Needed: the tubular link of a robot arm, six a year, with the drive of a turning joint inside. Distances in mm run from its front face.

- 0 to 8: crossed-roller bearing, outside Ø96; its retainer has eight M3 screws on Ø102, 45° apart.
- Gear ring Ø85 × 7, rear face at 35.5, held from the front by twelve M3 screws on Ø79.
- Motor case, front face at 41: pilot Ø72 × 2.5, rim Ø88, three M3 screws on Ø81 from the rear.
- End plate at 162: spigot Ø104.9 × 9 with eight radial M3 threads, 45° apart and 4.5 from the end.
- Behind the drive, a cable coil of Ø90.
- A Ø16 vent through the wall, to let the air out in a vacuum: centre at 136, midway between two radial screws.

The link carries 250 N·m in bending and 176 N·m in torsion. Gear, motor and bearing must share one axis closely.

Bending asks little of a tube this wide. With Ø108 outside and a 1.5 mm wall, 250 N·m gives 250,000 / (π/4 × 106.5² × 1.5) = 19 MPa. Screws ask for more metal than that, so I put it only where they are: eight ribs, 7 mm wide, reach Ø116.

The ribs line up with the retainer's threads in front. At the rear they give 5.5 mm for the countersunk radial screws, whose heads are deeper than the bare wall.

Inside, one web 5.5 mm thick serves both drive parts. The gear ring enters a seat 3 mm deep on its front, and the motor's pilot enters its Ø72 bore from behind. A shoulder 3 mm thick stops the bearing.

The part is 6061, bored from thick tube with the ribs milled from both ends. The seats are finished last, after the thin wall has settled, to keep gear and bearing on one axis.

CAD program (CadQuery, mm):

```python
"""Long housing. Its front face lies at z = -13, and z runs to the rear."""

from math import acos, cos, degrees, radians, sin
import cadquery as cq

FOOT = 60  # wrist axis to the end plate's rear face
LINK = 302  # elbow axis to wrist centre
YOKE_FACE = 65  # elbow axis to the face of the fork that carries this link
TAP_D, TAP_PITCH = 3, 0.5
CLEAR_D = 3.4
SINK = 6.72  # head of an ISO 10642 M3 screw
LEAD_IN = 0.5
SNUG = 0.01
SPLINE_SEAT = 3
WEB_T = 5.5
WEB_BORE = 72
CASE_FRONT = 28
ROLL_RIM_PCD = 81

GEAR_END = CASE_FRONT - WEB_T
SPLINE_D, SPLINE_PCD, SPLINE_SCREWS = 85, 79, 12
MAIN_BEARING = (80, 96, 8)  # the crossed-roller bearing: bore, outside, width
BEARING_W = MAIN_BEARING[2]
SEAT_D = MAIN_BEARING[1] - 2 * SNUG
OUTER_SHOULDER = 92
RETAINER_PCD = 102
SHELL_D, SHELL_BORE = 108, 105
ROLL_CARTRIDGE_Z = 24  # from that fork's face to z = 0
ROLL_FRONT, ROLL_SHOULDER = -13, 3
RIB_D, RIB_W, RIB_COUNT, RIB_BLEND = 116, 7, 8, 9.6
END_T = 4
SPIGOT_L = 9
LONG_END = LINK - FOOT - YOKE_FACE - ROLL_CARTRIDGE_Z - END_T
VENT_D, VENT_SET, VENT_ANGLE = 16, 26, 112.5


def polar(r, angle):
    return r * cos(radians(angle)), r * sin(radians(angle))


def ring(pcd, count, start=0.0):
    return [polar(pcd / 2, start + 360 * i / count) for i in range(count)]


def ribbed(plane, root_d, tip_d, width, count, blend):
    """A circle with ribs whose flanks are arcs of the blend radius."""
    root, tip = root_d / 2, tip_d / 2
    top = degrees(width / 2 / tip)
    foot = top + degrees(acos((tip ** 2 + (root + blend) ** 2 - blend ** 2) / (2 * tip * (root + blend))))
    step = 360 / count
    outline = plane.moveTo(*polar(root, -foot))
    for i in range(count):
        a = i * step
        outline = (
            outline.radiusArc(polar(tip, a - top), blend)
            .threePointArc(polar(tip, a), polar(tip, a + top))
            .radiusArc(polar(root, a + foot), blend)
            .threePointArc(polar(root, a + step / 2), polar(root, a + step - foot))
        )
    return outline.close()


ROLL_RIM_SCREWS = ring(ROLL_RIM_PCD, 3, 60)
RIB_ANGLES = [360 * i / RIB_COUNT for i in range(RIB_COUNT)]
ROLL_RETAINER_SCREWS = ring(RETAINER_PCD, RIB_COUNT)
ROLL_SEAT_END, SPLINE_SEAT_Z = ROLL_FRONT + BEARING_W, GEAR_END - SPLINE_SEAT
RADIAL_SCREW_R = RIB_D / 2 - 0.2

end = LONG_END

housing = ribbed(
    cq.Workplane("XY", origin=(0, 0, ROLL_FRONT)), SHELL_D, RIB_D, RIB_W, RIB_COUNT, RIB_BLEND
).extrude(end - ROLL_FRONT)

# The seats of gear ring and motor case are bored in one clamping with the bearing's.
bore = (
    cq.Workplane("XZ")
    .polyline([
        (0, ROLL_FRONT),
        (SEAT_D / 2 + LEAD_IN, ROLL_FRONT),
        (SEAT_D / 2, ROLL_FRONT + LEAD_IN),
        (SEAT_D / 2, ROLL_SEAT_END),
        (OUTER_SHOULDER / 2, ROLL_SEAT_END),
        (OUTER_SHOULDER / 2, ROLL_SEAT_END + ROLL_SHOULDER),
        (SHELL_BORE / 2, ROLL_SEAT_END + ROLL_SHOULDER),
        (SHELL_BORE / 2, SPLINE_SEAT_Z),
        (SPLINE_D / 2 + LEAD_IN, SPLINE_SEAT_Z),
        (SPLINE_D / 2, SPLINE_SEAT_Z + LEAD_IN),
        (SPLINE_D / 2, GEAR_END),
        (WEB_BORE / 2, GEAR_END),
        (WEB_BORE / 2, CASE_FRONT - LEAD_IN),
        (WEB_BORE / 2 + LEAD_IN, CASE_FRONT),
        (SHELL_BORE / 2, CASE_FRONT),
        (SHELL_BORE / 2, end - LEAD_IN),
        (SHELL_BORE / 2 + LEAD_IN, end),
        (0, end),
    ])
    .close()
    .revolve(360, (0, 0), (0, 1))
)
housing = housing.cut(bore)

# tapped holes through the web
web_holes = (
    cq.Workplane("XY", origin=(0, 0, GEAR_END))
    .pushPoints(ring(SPLINE_PCD, SPLINE_SCREWS, 180 / SPLINE_SCREWS) + ROLL_RIM_SCREWS)
    .circle(TAP_D / 2)
    .extrude(WEB_T)
)
housing = housing.cut(web_holes)

# blind tapped holes for the bearing retainer
tap_depth = 7.5
drill_d, drill_depth = TAP_D - TAP_PITCH, tap_depth + 3 * TAP_PITCH
retainer_hole = (
    cq.Workplane("XZ", origin=(0, 0, ROLL_FRONT))
    .polyline([
        (0, 0),
        (TAP_D / 2, 0),
        (TAP_D / 2, tap_depth),
        (drill_d / 2, tap_depth),
        (drill_d / 2, drill_depth),
        (0, drill_depth + 0.3 * drill_d),
    ])
    .close()
    .revolve(360, (0, 0), (0, 1))
)
for x, y in ROLL_RETAINER_SCREWS:
    housing = housing.cut(retainer_hole.translate((x, y, 0)))

# radial, for a straight driver
radial_hole = (
    cq.Workplane("XZ", origin=(0, 0, end - SPIGOT_L / 2))
    .polyline([
        (RADIAL_SCREW_R + 0.5, 0),
        (RADIAL_SCREW_R + 0.5, SINK / 2),
        (RADIAL_SCREW_R, SINK / 2),
        (RADIAL_SCREW_R - (SINK - CLEAR_D) / 2, CLEAR_D / 2),
        (RADIAL_SCREW_R - 7, CLEAR_D / 2),
        (RADIAL_SCREW_R - 7, 0),
    ])
    .close()
    .revolve(360, (0, 0), (1, 0))
)
for angle in RIB_ANGLES:
    housing = housing.cut(radial_hole.rotate((0, 0, 0), (0, 0, 1), angle))

vent = (
    cq.Workplane("YZ", origin=(SHELL_D / 2 - 4, 0, end - VENT_SET))
    .circle(VENT_D / 2)
    .extrude(4.5)
    .rotate((0, 0, 0), (0, 0, 1), VENT_ANGLE)
)
housing = housing.cut(vent)

result = housing
```
